- Mounting plate of a small tube pump: it joins gear motor, swinging track, latch and tube clamp to a cabinet wall.
- Datum: rotor axis, x right, y up, heights from the wall's face.
- Wall: M3 inserts at (±28, ±29); a window 42 x 60 mm centred on (0, -2).
- Gear motor behind, flush with the wall's face: 12 mm boss, 6 mm high, on the axis; M3 threads at (13.42, -0.75) and (-13.42, 14.75).
- Rotor: 31 mm across, its back at height 7.
- Tube clamp: two M3 screws at (-28, ±12.5).
- Track pivot: a fixed M4 post at (5, 27). Latch: a 5 mm journal that turns at (-9, -26).
- Loads: motor torque up to 1 N m; the latch presses the track with about 80 N.
- Drips of dilute acid and base.
- 1500 a year.

All the pump's positions meet in this one piece, so the accuracy of its holes matters more than its outline. I mill it from 6061-T6, with outline and holes in one set-up.

The plate is 68 x 70 mm, which leaves 6 mm from each mounting screw to the edges. It is 5 mm thick. The motor's boss passes through a 12.3 mm hole and stands 1 mm proud, the rotor runs 2 mm above the plate, and there are 5 mm to tap for the M4 post.

One motor screw lies under the rotor, where a 2.4 mm pan head would touch. Both motor screws are therefore countersunk. Torque is no concern: 1 N m over four screws 40 mm from the axis is 6 N each.

Anodising gives the latch journal a hard bore to turn in and shields the face until drips are wiped off.

CAD program (CadQuery, mm):

```python
"""Pump plate."""

import cadquery as cq

PLATE, PLATE_SCREWS = (68, 70, 5), [(x, y) for x in (-28, 28) for y in (-29, 29)]
GEAR_SCREWS = [(13.42, -0.75), (-13.42, 14.75)]
TRACK_PIVOT = (5, 27)
LATCH_PIVOT = (-9, -26)
HOLDER_X = -28
HOLDER_SCREWS = 12.5

HOLDER_HOLES = [(HOLDER_X, s * HOLDER_SCREWS) for s in (-1, 1)]

plate = cq.Workplane("XY").rect(*PLATE[:2]).extrude(PLATE[2]).edges("|Z").fillet(1.5)
for d, at in ((12.3, [(0, 0)]), (3.4, PLATE_SCREWS), (3, HOLDER_HOLES), (4, [TRACK_PIVOT]), (5, [LATCH_PIVOT])):
    plate = plate.faces(">Z").workplane(origin=(0, 0, 0)).pushPoints(at).hole(d)
plate = (
    plate.faces(">Z")
    .workplane(origin=(0, 0, 0))
    .pushPoints(GEAR_SCREWS)
    .cskHole(2 * 1.7, 2 * 3.36, 90)
)

result = plate
```
